A dredging head sweeps sludge to its middle with an auger, and this piece is the housing behind it. The datum is the auger's axis at mid-width; y is aft and z is up.

- Auger: 190 mm across. End plates close the housing at x = ±610.
- Suction chamber: welded behind, x = ±120, z = −28 to 48. Stones over 36 mm must stay out; 60 m³/h passes.
- Auger gearbox: reaches up and aft, 30° from vertical, and meets the housing's inside 120 mm from the axis. Its motor sits outside on an 82.55 mm pilot, with two M12 bolts 106.4 mm apart across the head.
- A cutting bar is welded along the floor's front edge at y = −33, z = −124, and pushes with 4 kN. Welded arms behind take the push.
- Abrasive, brackish water.
- 60 a year.

A rolled shell would fit the auger more closely, but gearbox, chamber and arms all want flat seats. I fold one 4 mm S235 sheet, 1220 mm wide, into flats that lie 120 mm from the axis. The flights then clear them by 25 mm.

Two 45° bends join the floor to the rear wall. A 60° bend makes the upper flat, which lies square to the gearbox's neck. The last bend turns a 24 mm brow inward and stiffens the free top edge.

The intake is a grate cut in the rear wall, so there is no separate screen to lose. It has ten windows, 36 mm wide and 27.5 mm high, in two rows of five at a 49 mm pitch, with 13 mm bars between them. Their 96 cm² passes 60 m³/h at 1.7 m/s.

Five open slots, 68 mm high, would need only 1.4 m/s, but they stop a stone by its thickness only: a flat one, 30 mm thick and 60 mm wide, slips through on edge, though the limit is 36 mm. The crossbar at mid-height keeps it out: each window fits within the mesh of a 36 mm sieve, so it stops every stone that the sieve would.

The pilot hole is 83 mm and the bolt holes 13.5 mm. Everything is laser cut in the flat.

The model, in build123d:

```python
"""Shroud. Drawn from the outer face of its rear wall, 124 mm aft of the auger's axis, with y up and z forward; SHROUD places it on the auger's axes."""

import math
from build123d import *

X, Y, Z = Vector(1, 0, 0), Vector(0, 1, 0), Vector(0, 0, 1)
SIDES = (1, -1)
DOWN = (Align.CENTER, Align.CENTER, Align.MAX)
CLEARANCE = {3: 3.4, 4: 4.5, 5: 5.5, 6: 6.6, 8: 9, 10: 11, 12: 13.5, 16: 17.5}
SHROUD_W, SHROUD_T, SHROUD_R, SHROUD_LIP, SHROUD_TOP, SHROUD_BROW, NECK_ANGLE = 1220, 4, 120, 33, 80, 24, 30
SHROUD_OUT = SHROUD_R + SHROUD_T
SAE_PILOT, SAE_BOLTS, SAE_FLANGE_T = 82.55, 106.4, 16  # SAE A, two bolts
SUCTION_Z = (-28, 48)
GRATE_SLOT = 36
GRATE_PITCH = 49


def spot(at, z=Z, x=None):
    """A frame at a point. A screw's frame lies under its head, with z pointing out of the work."""
    return Location(Plane(at, x_dir=x, z_dir=z))


def on(frame, seats):
    return [frame * seat for seat in seats]


tan = lambda angle: math.tan(math.radians(angle))
NECK = Rot(-NECK_ANGLE, 0, 0)
SAE_HOLES = [Pos(s * SAE_BOLTS / 2, 0, SAE_FLANGE_T) for s in SIDES]
AUGER_MOTOR = NECK * Pos(0, 0, SHROUD_OUT)


def block(xs, ys, zs, frame=Location(), mode=Mode.ADD, r=0):
    """A box between these limits, with its upright edges rounded by r."""
    with BuildSketch(Plane(frame * Pos(sum(xs) / 2, sum(ys) / 2, zs[0]))) as plan:
        RectangleRounded(xs[1] - xs[0], ys[1] - ys[0], r) if r else Rectangle(xs[1] - xs[0], ys[1] - ys[0])
    extrude(plan.sketch, zs[1] - zs[0], mode=mode)


def plate(w, h, t, r=0, z=0.0, frame=Location(), mode=Mode.ADD):
    block((-w / 2, w / 2), (-h / 2, h / 2), (z, z + t), frame, mode, r)


def prism(points, t, plane=Plane.XY, mode=Mode.ADD):
    """An outline of straight lines, extruded; a third number rounds that corner."""
    with BuildSketch(plane) as outline:
        Polygon(*[p[:2] for p in points], align=None)
        for p in points:
            if len(p) > 2:
                fillet(outline.vertices().sort_by_distance((*p[:2], 0))[0], p[2])
    extrude(outline.sketch, t, dir=plane.z_dir, mode=mode)


def holes(seats, d, depth, place=Location()):
    """Holes under seats, for a piece that stands at place."""
    with Locations(*on(place.inverse(), seats)):
        Cylinder(d / 2, depth, align=DOWN, mode=Mode.SUBTRACT)


def flange(plane, a, b, angle, shape, t, r=None):
    """Bends a flange from the edge a to b of the sheet on plane (the sheet lies to the left; a positive angle folds up).
    shape: its length, or its further corners about the middle of the edge. Gives the flange's plane."""
    r = r or t
    a, b, up = plane.from_local_coords(a), plane.from_local_coords(b), plane.z_dir
    run, half = (a - b).normalized(), (a - b).length / 2
    hinge = Axis(a + up * (t + r if angle > 0 else -r), run if angle > 0 else -run)
    revolve(Face(Wire.make_polygon([a, b, b + up * t, a + up * t])), hinge, abs(angle))
    middle = Vertex((a + b) / 2).rotate(hinge, abs(angle))
    bent = Plane(Vector(middle), x_dir=run, z_dir=up.rotate(Axis((0, 0, 0), hinge.direction), abs(angle)))
    prism([(-half, 0), (half, 0), *(shape if isinstance(shape, list) else [(half, shape), (-half, shape)])], t, bent)
    return bent


SHROUD_BEND = 5
SHROUD_CORNERS = (-SHROUD_R * tan(22.5), SHROUD_R * tan((90 - NECK_ANGLE) / 2))
SHROUD = spot((0, SHROUD_OUT, 0), -Y, X)

t, r, x = SHROUD_T, SHROUD_BEND, SHROUD_W / 2
low, high = SHROUD_CORNERS
low_in, high_in = r * tan(22.5), r * tan((90 - NECK_ANGLE) / 2)
with BuildPart() as shroud:
    block((-x, x), (low + low_in, high - high_in), (0, t))
    heel = flange(Plane.XY, (-x, low + low_in), (x, low + low_in), 45, -2 * low - 2 * low_in, t, r)
    flange(heel, (x, -2 * low - 2 * low_in), (-x, -2 * low - 2 * low_in), 45, SHROUD_LIP - low - low_in, t, r)
    crown = flange(Plane.XY, (x, high - high_in), (-x, high - high_in), 90 - NECK_ANGLE, high - high_in + SHROUD_TOP - r, t, r)
    flange(crown, (x, high - high_in + SHROUD_TOP - r), (-x, high - high_in + SHROUD_TOP - r), 90, SHROUD_BROW - r, t, r)
    bar = GRATE_PITCH - GRATE_SLOT
    window = (SUCTION_Z[1] - SUCTION_Z[0] - 8 - bar) / 2
    for k in range(-2, 3):  # the intake's grate; its crossbar stops flat stones that come on edge
        for s in SIDES:
            plate(GRATE_SLOT, window, t, 6, frame=Pos(k * GRATE_PITCH, sum(SUCTION_Z) / 2 + s * (window + bar) / 2), mode=Mode.SUBTRACT)
    holes([AUGER_MOTOR], SAE_PILOT + 0.45, t, SHROUD)
    holes(on(AUGER_MOTOR, SAE_HOLES), CLEARANCE[12], SAE_FLANGE_T + t, SHROUD)

result = shroud.part
```
